- The pane lets an operator read the instruments with the control door shut, and keeps rain out.
- Datum: the middle of the door's window, 548 x 160 mm, cut in a 2 mm steel skin. The pane lies behind the skin.
- Between skin and pane is a foam gasket, 2 mm thick when squeezed. A tapped steel ring presses from behind.
- Fourteen M5 screws cross the pane's plane at (±304, ±64), (±226, ±108), (±145, ±94) and (0, ±108).
- Room from the datum: 319 mm toward the hinges, 350 mm toward the latch, 153 mm up, 133 mm down. Selector knobs begin 27 mm behind the skin.
- Load: a hand leaning on the middle with 100 N.
- Outdoors, in sun and rain. The pane may get 50 K warmer than when it was fitted.
- 200 a year.

The pane has to stay clear, take a knock and grow in the sun without pulling on its screws. I use polycarbonate, because acrylic cracks more easily at screw holes. It is routed from 4 mm sheet with the protective film left on, so the faces stay unscratched. Plain polycarbonate yellows and turns brittle in the sun, so the sheet must be a grade with a UV-protective layer on both faces; the pane can then go in either way round.

As a strip across the window's 160 mm, 100 N gives 100 × 160 / 4 = 4,000 N mm, and 4,000 / (160 × 4² / 6) = 9.4 MPa. Polycarbonate yields at about 60.

The outline is 636 x 244 mm. It laps the window by 44 mm at the ends and 42 mm above and below, and leaves 14 mm from the outermost hole centres to the edge.

The fourteen holes are 7 mm, which gives 1 mm all round an M5 screw. Over 50 K the pane outgrows the steel at the end screws by 304 × 0.000055 × 50 = 0.8 mm, so it still moves freely.

CAD program (CadQuery, mm):

```python
"""Window pane."""

import cadquery as cq

PANE_SIZE = (636, 244)
PANE_T = 4
WINDOW_SCREWS = [(x, side * z) for x, z in [(-304, 64), (-226, 108), (-145, 94), (0, 108), (145, 94), (226, 108), (304, 64)] for side in (-1, 1)]

pane = cq.Workplane("XZ").rect(*PANE_SIZE).extrude(-PANE_T).edges("|Y").fillet(10)
screw_holes = cq.Workplane("XZ").pushPoints(WINDOW_SCREWS).circle(7 / 2).extrude(-PANE_T)  # room to swell in the sun

result = pane.cut(screw_holes)
```
